Design the frame of a one-hand air sander: motor mount, grip and air passages. z runs up the motor axis from the disc's face; u leaves it at z 88, rising 13°, v above it.

Motor: 39.98 mm at z 65–110, 39.18 mm to 122; feed at z 117, u-side exhaust, z 93; 2 mm key pin opposite, z 73.
Clamp ring: M45 x 1, z 71.5–78.
Throttle: u 44; 11.94, 9.94 and 8.94 mm steps, v −4 to 14; spring to v 24; M3 screw, v −2.
Trigger: 4.7 mm thick; 2.5 mm pin, u 67, v −8.5.
Regulator: 8.95 and 9.85 mm, v 19, u 59–118; 2.5 mm pin, u 102, v 15.5.
Inlet: M14 x 1, v 0, u 92–106; felt and deflector, 24 mm wide, v −19 to 13, to u 117.

6.3 bar; 50 N push. Casting slides draw only at right angles. 20,000 a year.

One hand carries it, so I choose aluminium A356, gravity die cast in one piece and polished. The motor bore and the handle are 13° off square, so slides cannot draw both. A sand core forms the motor's room, the feed passage and two exhaust ducts beside the valves.

The motor bore is 40 mm, with 4.5 mm of wall round it above the thread and about 3.1 mm behind the front label recess. At 6.3 bar the hoop stress there would be 0.63 × 20 / 3.1 = 4 MPa, so casting sets the wall, not pressure.

The bore steps down to 39.2 mm for the rear plate, and the throttle bore steps from 12 to 10 to 9 mm. The O-rings therefore slide past the cross openings before they reach their tight seats, over 30° lead-ins. The grip is 27 mm wide and flares at its end, where stepped pockets take felt and deflector.

The part in FreeCAD (millimetres):

```python
"""Housing."""

import FreeCAD as App
import Part
from FreeCAD import Vector
from math import cos, radians, sin, sqrt, tan

MOTOR_D = 40
REAR_BORE = 39.2
MOTOR_Z = 65
EDGE = 0.3
FRONT_T, CYLINDER_H, REAR_T = 11, 34, 12
CYLINDER_Z = MOTOR_Z + FRONT_T
REAR_Z = CYLINDER_Z + CYLINDER_H
FLOOR_Z = REAR_Z + REAR_T
PIN_D = 2.5
DOWEL_HOLE = 2.5
KEYWAY_Z = 75
FEED_GROOVE_Z = 4.4
FEED_GROOVE_W = 5.8
NOSE_D = 45
NOSE_Z = 70.5
NOSE_RELIEF_D = 43.6
RELIEF_W = 2
HEAD_R, HEAD_Z, DOME_Z, DOME_R, CROWN_R, BLEND_R = 24.5, 78.5, 116, 15, 34, 7
BADGE_D, BADGE_Z, BADGE_DEPTH = 28, 101, 1.2
PLAQUE_Z, PLAQUE_H, PLAQUE_R, PLAQUE_DEPTH = 101.5, 22, 31, 1.4
STOCK, DOME_ROOM_R, DOME_ROOM_Z = 1, 12, 129  # machining stock, and the room cored in the dome
HANDLE_ANGLE, HANDLE_Z, BUTT_U = 13, 88, 118
HANDLE = App.Placement(Vector(0, 0, HANDLE_Z), App.Rotation(Vector(0, 1, 0), -HANDLE_ANGLE))
HANDLE_ROWS = [  # u, lowest v, highest v, half width, fullness
    (8, -5.5, 26, 13.5, 2.6), (20, -6, 26.5, 13.5, 2.6), (32, -7.5, 26.5, 13.5, 2.6), (44, -10.5, 27, 13.5, 2.6),
    (56, -13, 28, 13.5, 2.6), (68, -13, 28.5, 13.5, 2.6), (80, -13, 29, 13.5, 2.6), (90, -13, 28.5, 13.5, 2.6),
    (98, -14, 28, 13.5, 2.6), (104, -16.5, 28, 13.5, 2.6), (109, -20.5, 28.5, 13.5, 2.5), (113, -23.5, 31, 14, 2.3),
    (116, -23.5, 33, 14.5, 2.2), (BUTT_U, -22.5, 32.5, 14, 2.2)]
PANEL_U, PANEL_V, PANEL_L, PANEL_W, PANEL_DEPTH = 96, 11.5, 26, 7, 0.5
PASSAGE_D, RISER_D, RISER_V, RISER_ANGLE, RISER_DEPTH, GALLERY_U = 7, 5.5, -3.8, 27, 47.5, 88
FEED_D, FEED_V, FEED_SLOPE = 5, 6.5, 15  # cored, from the throttle to the rear plate's groove
DUCT_ROWS = [  # a cored exhaust duct on each side of the valves: u, y, v, width, height
    (14, 7.8, 6, 5, 12), (26, 7.8, 6.5, 5, 12), (37, 8.8, 9.5, 3.8, 12.5), (51, 8.8, 9.5, 3.8, 12.5), (60, 8, 6.5, 5, 17),
    (76, 8, 6.5, 5, 17), (86, 8, 9.6, 5, 6), (BUTT_U + 12, 8, 9.6, 5, 6)]
PLENUM_U = 106
FELT_U = 111
DEFLECTOR_U = 116
PLENUM_OUTLINE = [(11, 12.8), (11, -2), (5.5, -13)]  # half outlines in y, v
MUFFLER_OUTLINE = [(11.5, 12.8), (11.5, -2), (4.8, -17.8)]
SEAT_OUTLINE = [(12.2, 13), (12.2, -2), (5.2, -19.2)]
BUTT_POCKETS = [("deflector seat", SEAT_OUTLINE, DEFLECTOR_U), ("silencer seat", MUFFLER_OUTLINE, FELT_U), ("exhaust plenum", PLENUM_OUTLINE, PLENUM_U)]
OUTLINE_R = 3
INLET_THREAD = 14
INLET_PITCH = 1
INLET_SHANK = 14
INLET_TAP_DEPTH = INLET_SHANK + 2
INLET_DRILL_DEPTH = INLET_SHANK + 5
REG_V = 19
REG_PIN_U = 102
REG_PIN_OFFSET = 3.5
SEAL_BORE = 9
REG_MOUTH_D = 10
REG_STEP_U = 98
REG_FLOOR_U = 57
LEAD_IN = 0.4
VALVE_U, VALVE_V, VALVE_TOP_V, VALVE_CBORE, VALVE_BORE, VALVE_STEP_Z = 44, -4, 24, 12, 10, 13.4
BUSH_COLLAR_T = 4
GRUB_D = 3
GRUB_Z = 2
GRUB_MOUTH_Y = 13
PIVOT_U = 67
PIVOT_V = -8.5
TRIGGER_SLOT_W = 5
TRIGGER_SLOT_END = 75.5
TRIGGER_FLOOR_V = -3.5
KEYWAY = App.Placement(Vector(-(MOTOR_D + NOSE_D) / 4, 0, KEYWAY_Z), App.Rotation(Vector(0, 1, 0), -HANDLE_ANGLE))

ORIGIN = Vector(0, 0, 0)
X, Y, Z = Vector(1, 0, 0), Vector(0, 1, 0), Vector(0, 0, 1)


def polar(r, angle):
    return r * cos(radians(angle)), r * sin(radians(angle))


def turned(*profile):
    """A solid of revolution about z."""
    points = [Vector(r, 0, z) for r, z in profile]
    return Part.Face(Part.makePolygon([*points, points[0]])).revolve(ORIGIN, Z, 360)


def in_handle(tool):
    """A solid given in the handle's frame, as the housing has it."""
    tool.Placement = HANDLE * tool.Placement
    return tool


def bored(at, along, *profile):
    """A turned hole; its mouth and direction are given in the handle's frame."""
    hole = turned(*profile)
    hole.Placement = App.Placement(Vector(*at), App.Rotation(Z, along))
    return in_handle(hole)


def drilled(at, along, d, depth):
    """A drilled hole; depth runs to the drill's point."""
    return bored(at, along, (0, 0), (d / 2, 0), (d / 2, depth - 0.3 * d), (0, depth))


def lead_in(d, z):
    """The 30 degree mouth of an O-ring's bore that runs toward +z."""
    return [(d / 2 + LEAD_IN, z), (d / 2, z + LEAD_IN * sqrt(3))]


def slant(angle):
    """Toward the head, rising by angle from the handle's axis."""
    return Vector(-cos(radians(angle)), 0, sin(radians(angle)))


def path_yz(*points):
    """Straight edges through points given in y, z."""
    return Part.makePolygon([Vector(0, y, z) for y, z in points]).Edges


def arc_yz(y, z, r, start, end):
    """An arc about y, z from one angle to another."""
    points = []
    for angle in (start, (start + end) / 2, end):
        dy, dz = polar(r, angle)
        points.append(Vector(0, y + dy, z + dz))
    return Part.Arc(*points).toShape()


def slot(centre, along, across, length, width):
    """The outline of a slot with round ends."""
    def point(a, b):
        return centre + along * a + across * b

    r = width / 2
    s = length / 2 - r
    return Part.Wire([
        Part.LineSegment(point(-s, r), point(s, r)).toShape(),
        Part.Arc(point(s, r), point(s + r, 0), point(s, -r)).toShape(),
        Part.LineSegment(point(s, -r), point(-s, -r)).toShape(),
        Part.Arc(point(-s, -r), point(-s - r, 0), point(-s, r)).toShape()])


def housing_holes():
    """Mouth, direction, diameter and depth of the slanting hole and the three holes across the handle."""
    return [
        ((PLENUM_U, 0, RISER_V), slant(RISER_ANGLE), RISER_D, RISER_DEPTH),  # inlet to regulator
        ((REG_PIN_U, -14, REG_V - REG_PIN_OFFSET), Y, PIN_D, 29),
        ((PIVOT_U, -11, PIVOT_V), Y, PIN_D, 23),
        ((VALVE_U, GRUB_MOUTH_Y, VALVE_V + GRUB_Z), Vector(0, -1, 0), GRUB_D, 11)]  # tapped for the set screw


def handle_section(u, low, high, half, fullness):
    points = []
    for angle in range(0, 360, 15):
        c, s = polar(1, angle)
        k = (abs(c) ** fullness + abs(s) ** fullness) ** (-1 / fullness)
        points.append(Vector(u, half * k * c, (low + high) / 2 + (high - low) / 2 * k * s))
    curve = Part.BSplineCurve()
    curve.interpolate(Points=points, PeriodicFlag=True, Parameters=[float(i) for i in range(25)])
    return Part.Wire([curve.toShape()])


def handle(inset=0):
    sections = [handle_section(u, low + inset, high - inset, half - inset, n) for u, low, high, half, n in HANDLE_ROWS]
    return in_handle(Part.makeLoft(sections, True, False, False, 8))


def both_sides(half):
    return [*half[::-1], *[(-y, v) for y, v in half]]


def butt_pocket(half, u):
    """A pocket from u out through the handle's end, with rounded corners."""
    points = [Vector(u, y, v) for y, v in both_sides(half)]
    pocket = Part.Face(Part.makePolygon([*points, points[0]])).extrude(Vector(BUTT_U + 1 - u, 0, 0))
    corners = [edge for edge in pocket.Edges if edge.BoundBox.XLength > 1]
    return in_handle(pocket.makeFillet(OUTLINE_R, corners))


def housing_outside():
    """Head, nose and handle as the two die halves form them."""
    nose_r = NOSE_D / 2 + STOCK
    dome_z = polar(DOME_R, 60)[1]
    crown_z = DOME_Z + dome_z - polar(CROWN_R, 60)[1]
    profile = Part.Wire([
        *path_yz(
            (0, crown_z + CROWN_R), (0, NOSE_Z - 3), (16, NOSE_Z - 3), (nose_r, NOSE_Z - STOCK),
            (nose_r, HEAD_Z - STOCK), (HEAD_R, HEAD_Z), (HEAD_R, DOME_Z)),
        arc_yz(HEAD_R - DOME_R, DOME_Z, DOME_R, 0, 60),
        arc_yz(0, crown_z, CROWN_R, 60, 90)])
    head = Part.Face(profile).revolve(ORIGIN, Z, 360)
    # The blend runs round the joint of head and handle
    joint = App.BoundBox(10, -18, 75, 30, 18, 130)
    outside = head.fuse(handle())
    outside = outside.makeFillet(BLEND_R, [edge for edge in outside.Edges if joint.isInside(edge.BoundBox)])
    # Label recess on the front: a flatter arc that runs out at both sides
    low, high = PLAQUE_Z - PLAQUE_H / 2, PLAQUE_Z + PLAQUE_H / 2
    plaque_x = PLAQUE_R - HEAD_R + PLAQUE_DEPTH
    plaque = Part.Face(Part.makePolygon([
        Vector(plaque_x, PLAQUE_R, low), Vector(plaque_x, PLAQUE_R + 3, low - 3),
        Vector(plaque_x, PLAQUE_R + 3, high + 3), Vector(plaque_x, PLAQUE_R, high),
        Vector(plaque_x, PLAQUE_R, low)])).revolve(Vector(plaque_x, 0, 0), Z, 180)
    # Round label recess and oblong panel on each side
    badge_floor = Part.makeCylinder(HEAD_R - BADGE_DEPTH, DOME_Z + 10)
    badge = Part.makeCone(BADGE_D / 2 - 1.5, BADGE_D / 2 + 0.5, 10, Vector(0, 16, BADGE_Z), Y).cut(badge_floor)
    draft = 7 * tan(radians(8))
    panel = in_handle(Part.makeLoft([
        slot(Vector(PANEL_U, 16, PANEL_V), Z, X, PANEL_L, PANEL_W),
        slot(Vector(PANEL_U, 16 - 7, PANEL_V), Z, X, PANEL_L - 2 * draft, PANEL_W - 2 * draft)], True, True))
    panel = panel.cut(handle(PANEL_DEPTH))
    for recess in (plaque, badge, badge.mirror(ORIGIN, Y), panel, panel.mirror(ORIGIN, Y)):
        outside = outside.cut(recess)
    return outside


def sand_core():  # motor bore, feed passage and exhaust ducts, with prints at the nose and the handle's end
    r = REAR_BORE / 2 - STOCK
    sections = [slot(Vector(u, y, v), Z, Vector(0, -1, 0), height, width) for u, y, v, width, height in DUCT_ROWS]
    duct = Part.makeLoft(sections, True, True).removeSplitter()
    other_duct = in_handle(duct.mirror(ORIGIN, Y))
    duct = in_handle(duct)
    profile = Part.Wire([
        *path_yz((DOME_ROOM_R - 7, DOME_ROOM_Z), (0, DOME_ROOM_Z), (0, NOSE_Z - 30), (r, NOSE_Z - 30), (r, FLOOR_Z - STOCK - 1)),
        arc_yz(r - 1, FLOOR_Z - STOCK - 1, 1, 0, 90),
        *path_yz((r - 1, FLOOR_Z - STOCK), (DOME_ROOM_R, FLOOR_Z - STOCK), (DOME_ROOM_R, DOME_ROOM_Z - 7)),
        arc_yz(DOME_ROOM_R - 7, DOME_ROOM_Z - 7, 7, 0, 90)])
    room = Part.Face(profile).revolve(ORIGIN, Z, 360)
    start = Vector(r - 1.5, 0, REAR_Z + FEED_GROOVE_Z + FEED_GROOVE_W / 2 + 0.5)
    end = HANDLE.multVec(Vector(VALVE_U - 2, 0, FEED_V))
    outward = slant(FEED_SLOPE) * -1
    along_u = HANDLE.Rotation.multVec(X)
    path = Part.BSplineCurve()
    path.interpolate(Points=[start, end], InitialTangent=outward, FinalTangent=along_u)
    circle = Part.Wire([Part.Circle(start, outward, FEED_D / 2).toShape()])
    feed = Part.Wire([path.toShape()]).makePipeShell([circle], True, False)
    return duct.multiFuse([other_duct, room, feed])


def handle_core():  # inlet gallery, and a lead for the regulator bore
    cores = []
    for v, tip, tip_d, root_d in ((0, GALLERY_U, 8.5, 11), (REG_V, REG_PIN_U, 6, 7.5)):
        cone = Part.makeCone(tip_d / 2, root_d / 2, BUTT_U + 1 - tip, Vector(tip, 0, v), X)
        tip_edges = [edge for edge in cone.Edges if edge.BoundBox.XMax < tip + 0.1]
        cores.append(in_handle(cone.makeFillet(1.5, tip_edges)))
    return cores[0].fuse(cores[1])


housing = housing_outside().cut(sand_core()).cut(handle_core())

# Motor bore, and the threaded nose with its relief and keyway
bore, nose, relief = MOTOR_D / 2, NOSE_D / 2, NOSE_RELIEF_D / 2
motor_bore = turned(
    (0, 60), (26, 60), (26, HEAD_Z), (relief, HEAD_Z), (relief, HEAD_Z - RELIEF_W), (nose, HEAD_Z - RELIEF_W), (nose, NOSE_Z + 0.7), (nose - 0.7, NOSE_Z),
    (bore + 0.4, NOSE_Z), (bore, NOSE_Z + 0.4), *lead_in(REAR_BORE, REAR_Z + EDGE), (REAR_BORE / 2, FLOOR_Z), (0, FLOOR_Z))
motor_bore.rotate(ORIGIN, Z, 180)  # puts the seam where the keyway opens the nose
housing = housing.cut(motor_bore)
keyway = Part.makeBox(8, DOWEL_HOLE, 10, Vector(-4, -DOWEL_HOLE / 2, -10))
keyway.Placement = KEYWAY * keyway.Placement
housing = housing.cut(keyway)

pockets = [butt_pocket(outline, u) for _, outline, u in BUTT_POCKETS]
housing = housing.cut(pockets[0].multiFuse(pockets[1:]).removeSplitter())

for hole in housing_holes():
    housing = housing.cut(drilled(*hole))

tap_r, drill_r = INLET_THREAD / 2, (INLET_THREAD - INLET_PITCH) / 2
housing = housing.cut(bored(
    (PLENUM_U, 0, 0), slant(0),
    (0, 0), (tap_r, 0), (tap_r, INLET_TAP_DEPTH), (drill_r, INLET_TAP_DEPTH), (drill_r, INLET_DRILL_DEPTH), (0, INLET_DRILL_DEPTH)))

# Regulator bore and the passage on to the throttle
step, floor = BUTT_U - REG_STEP_U, BUTT_U - REG_FLOOR_U
housing = housing.cut(bored(
    (BUTT_U, 0, REG_V), slant(0),
    (0, -1), (REG_MOUTH_D / 2, -1), (REG_MOUTH_D / 2, step), *lead_in(SEAL_BORE, step), (SEAL_BORE / 2, floor), (0, floor)))
housing = housing.cut(drilled((BUTT_U, 0, REG_V), slant(0), PASSAGE_D, BUTT_U - VALVE_U))

# Throttle bore and trigger slot
top = VALVE_TOP_V - VALVE_V
housing = housing.cut(bored(
    (VALVE_U, 0, VALVE_V), Z,
    (0, -12), (VALVE_CBORE / 2, -12), (VALVE_CBORE / 2, BUSH_COLLAR_T), *lead_in(VALVE_BORE, BUSH_COLLAR_T), (VALVE_BORE / 2, VALVE_STEP_Z),
    *lead_in(SEAL_BORE, VALVE_STEP_Z), (SEAL_BORE / 2, top), (0, top)))
trigger_outline = slot(
    Vector((VALVE_U + TRIGGER_SLOT_END) / 2, 0, TRIGGER_FLOOR_V), X, Y,
    TRIGGER_SLOT_END - VALVE_U + TRIGGER_SLOT_W, TRIGGER_SLOT_W)
trigger_slot = Part.Face(trigger_outline).extrude(Vector(0, 0, -16))
housing = housing.cut(in_handle(trigger_slot))

result = housing
Part.show(result)
```
